Rear leg, front frame and backrest of a folding wheelchair turn on one hinge across the chair. Design the rear leg's half of it. Measure from the hinge axis at the centre plane.

- The leg's flat top lies 6 mm below the axis; the leg ends 25 mm ahead of it. Four M8 screws come up through it, 49 and 115 mm ahead, 13 mm to each side.
- The 12 mm hinge pin runs in two bushes, 14 mm outside.
- The front frame's plates start 29.4 mm to each side. Their slots take two 8 mm stop pins, which you hold 18 mm from the axis, 45° below level to the rear.
- The backrest's pawl has a tooth 22 mm wide. On the folded chair it swings on a pin 16 mm ahead and 42 mm up. The tooth lies behind that pin, with flanks of 19 and 26 mm radius about it, and reaches to 28.5 mm from the axis. It locks in two places 176° apart: folded, and open, when the pin has swung over the top to the rear and down.

Estimated loads: 100 N·m on the stop pins, 120 N·m on the tooth. Outdoors, 2500 a year.

The part joins a barrel, a flat foot and two curved notches, which would be a lot of milling from solid. I cast it in A356 by the lost-wax process and machine only the holes.

The barrel is 66 mm across and 56 wide. With 1 mm bush flanges that leaves 0.4 mm to each plate. Its bore is reamed to 14, and one reamed hole takes both stop pins as a press fit.

The notches are 4.5 mm deep with 0.3 mm play. Each is 1.3° longer than the tooth needs, so the pawl drops in just before the stop. They run out through one side face, so the wax die can draw straight across.

A tongue 44 mm wide reaches forward over the four tapped holes. With both moments at once, 220 N·m over the 66 mm screw pitch is 3.3 kN, or 1.7 kN a screw. Between the screws the tongue is pocketed to an 8 mm web. Three curved windows lighten the barrel.

The part in FreeCAD (millimetres):

```python
"""Knuckle."""

import math
import FreeCAD as App
import Part
from FreeCAD import Vector

SIDES = (-1, 1)  # left, right
DOWEL_TIGHT = 0.03


def polar(length, angle, start=(0, 0)):
    return (start[0] + length * math.cos(math.radians(angle)), start[1] + length * math.sin(math.radians(angle)))


def heading(a, b):
    return math.degrees(math.atan2(b[1] - a[1], b[0] - a[0]))


def swung(point, centre, angle):
    return polar(math.dist(centre, point), heading(centre, point) + angle, centre)


def less(point, origin):
    return (point[0] - origin[0], point[1] - origin[1])


def apex(a, from_a, b, from_b):
    """Where two links from a and b meet, left of the line from a to b."""
    span = math.dist(a, b)
    return polar(from_a, heading(a, b) + math.degrees(math.acos((from_a**2 + span**2 - from_b**2) / (2 * from_a * span))), a)


AXLE = (0, 100)
HINGE = (275, 138)  # joins rear leg, front frame and backrest
SEAT_HINGE = (203, 218)
SEAT_SHAFT = (-60, 262)
STRUT_FOOT = (42, 220)
PULL_PIN = (194, 145)
PAWL_PIN = (259, 180)
BACK_SWING = 96  # backrest against front frame
NOTCH_SPARE = 1.3


def leg_swing(fold):
    """The front frame's angle against the rear leg, as struts and pull links give it."""
    shaft = apex(STRUT_FOOT, math.dist(STRUT_FOOT, SEAT_SHAFT), swung(SEAT_HINGE, HINGE, -fold), math.dist(SEAT_HINGE, SEAT_SHAFT))
    pull = apex(HINGE, math.dist(HINGE, PULL_PIN), shaft, math.dist(PULL_PIN, SEAT_SHAFT))
    return (heading(HINGE, pull) - heading(HINGE, PULL_PIN) + 180) % 360 - 180


LEG_SWING = leg_swing(BACK_SWING)
HOUSING_REAR = 250
HOUSING_TOP = 32
KNUCKLE_SCREWS = [(x, s * 13) for x in (160, 226) for s in SIDES]
BARREL_R = 33
BARREL_HALF = 28
TONGUE_HALF, NOTCH_END = 22, 12.5  # the knuckle's tongue, and the blind end of its notches
STOP_R, STOP_ANGLE, STOP_D = 18, -45, 8


def spot(place, y=0):
    return Vector(place[0], y, place[1])


def line(start, end):
    return Part.LineSegment(spot(start), spot(end)).toShape()


def arc(centre, start, end):
    """The shorter arc round centre from start to end."""
    middle = ((start[0] + end[0]) / 2, (start[1] + end[1]) / 2)
    crown = polar(math.dist(centre, start), heading(centre, middle), centre)
    return Part.Arc(spot(start), spot(crown), spot(end)).toShape()


def rounded(*corners):
    """A face through corners (x, z) or (x, z, radius)."""
    points = [spot(c) for c in corners]
    bends = []  # start, middle and end of each corner
    for i, corner in enumerate(corners):
        here = points[i]
        if len(corner) > 2:
            radius = corner[2]
            back = (points[i - 1] - here).normalize()
            ahead = (points[(i + 1) % len(points)] - here).normalize()
            half = back.getAngle(ahead) / 2
            start = here + back * (radius / math.tan(half))
            end = here + ahead * (radius / math.tan(half))
            middle = here + (back + ahead).normalize() * (radius / math.sin(half) - radius)
            bends.append((start, middle, end))
        else:
            bends.append((here, here, here))
    edges = []
    for i, corner in enumerate(corners):
        start, middle, end = bends[i]
        edges.append(Part.LineSegment(bends[i - 1][2], start).toShape())
        if len(corner) > 2:
            edges.append(Part.Arc(start, middle, end).toShape())
    return Part.Face(Part.Wire(edges))


def arc_slot(radius, start, sweep, width):
    end = start + sweep
    inner, outer = radius - width / 2, radius + width / 2
    start_cap = polar(width / 2, start - 90, polar(radius, start))
    end_cap = polar(width / 2, end + 90, polar(radius, end))
    return Part.Face(Part.Wire([
        arc((0, 0), polar(inner, start), polar(inner, end)),
        Part.Arc(spot(polar(inner, end)), spot(end_cap), spot(polar(outer, end))).toShape(),
        arc((0, 0), polar(outer, end), polar(outer, start)),
        Part.Arc(spot(polar(outer, start)), spot(start_cap), spot(polar(inner, start))).toShape(),
    ]))


def along_y(face, y0, y1):
    """Extrudes a face drawn in (x, z)."""
    return face.translated(Vector(0, y0, 0)).extrude(Vector(0, y1 - y0, 0))


def pawl_tooth(play=0):
    """About the pawl's pin; the flanks are arcs round it, so that no load lifts the pawl."""
    pin, hinge = (0, 0), less(HINGE, PAWL_PIN)
    outer, inner, tip = 26 + play, 19 - play, BARREL_R - 4.5
    top, radius = -4, 1.2
    outer_top = (math.sqrt(outer**2 - top**2), top)
    inner_top = (math.sqrt(inner**2 - top**2), top)
    # centres of the rounded corners
    far = apex(pin, outer - radius, hinge, tip + radius)
    near = apex(pin, inner + radius, hinge, tip + radius)
    far_flank, far_tip = polar(outer, heading(pin, far)), polar(tip, heading(hinge, far), hinge)
    near_flank, near_tip = polar(inner, heading(pin, near)), polar(tip, heading(hinge, near), hinge)
    return Part.Face(Part.Wire([
        line(inner_top, outer_top),
        arc(pin, outer_top, far_flank),
        arc(far, far_flank, far_tip),
        arc(hinge, far_tip, near_tip),
        arc(near, near_tip, near_flank),
        arc(pin, near_flank, inner_top),
    ]))


def barrel_profile(seat, nose):
    """The barrel's round, with a flat at -35 degrees and a step under the tongue."""
    half = math.degrees(math.acos((BARREL_R - 2.5) / BARREL_R))
    flat_start, flat_end = polar(BARREL_R, -35 - half), polar(BARREL_R, -35 + half)
    seat_end = (-math.sqrt(BARREL_R**2 - seat**2), seat)
    nose_end = (nose, -math.sqrt(BARREL_R**2 - nose**2))
    return Part.Face(Part.Wire([
        Part.Arc(spot(flat_end), spot((0, BARREL_R)), spot(seat_end)).toShape(),
        line(seat_end, (nose, seat)),
        line((nose, seat), nose_end),
        arc((0, 0), nose_end, flat_start),
        line(flat_start, flat_end),
    ]))


def knuckle_casting():
    seat, nose = AXLE[1] + HOUSING_TOP - HINGE[1], HOUSING_REAR - HINGE[0] - 1
    notch = pawl_tooth(0.3).translated(spot(less(PAWL_PIN, HINGE)))
    barrel = along_y(barrel_profile(seat, nose), -BARREL_HALF, BARREL_HALF)
    tongue = along_y(rounded((-128, seat), (-20, seat), (-20, seat + 21), (-128, seat + 13, 5)), -TONGUE_HALF, TONGUE_HALF)
    knuckle = barrel.fuse(tongue).removeSplitter()
    for angle in (0, -NOTCH_SPARE, NOTCH_SPARE - BACK_SWING - LEG_SWING, -BACK_SWING - LEG_SWING):  # locked folded, locked open
        turned = notch.rotated(Vector(0, 0, 0), Vector(0, -1, 0), angle)
        knuckle = knuckle.cut(along_y(turned, -BARREL_HALF, NOTCH_END))
    for start, reach in ((10, 45), (115, 30), (210, 45)):
        knuckle = knuckle.cut(along_y(arc_slot(18, start, reach, 13), -BARREL_HALF, BARREL_HALF))
    for s in SIDES:  # the tongue is an I-beam between its screws
        pocket = rounded((-104, seat + 4, 2), (-60, seat + 4, 2), (-60, seat + 14, 2), (-104, seat + 11, 2))
        knuckle = knuckle.cut(along_y(pocket, s * 4, s * TONGUE_HALF))
    return knuckle.removeSplitter()


def through(place, d):
    return Part.makeCylinder(d / 2, 2 * BARREL_HALF + 2, spot(place, -BARREL_HALF - 1), Vector(0, 1, 0))


KNUCKLE_HOLES = [
    through((0, 0), 14),
    through(polar(STOP_R, STOP_ANGLE), STOP_D - DOWEL_TIGHT),
    *[Part.makeCylinder(8 / 2, 25, Vector(x - HINGE[0], y, AXLE[1] + HOUSING_TOP - HINGE[1])) for x, y in KNUCKLE_SCREWS],
]

piece = knuckle_casting()
for hole in KNUCKLE_HOLES:
    piece = piece.cut(hole)

result = piece
Part.show(result)
```
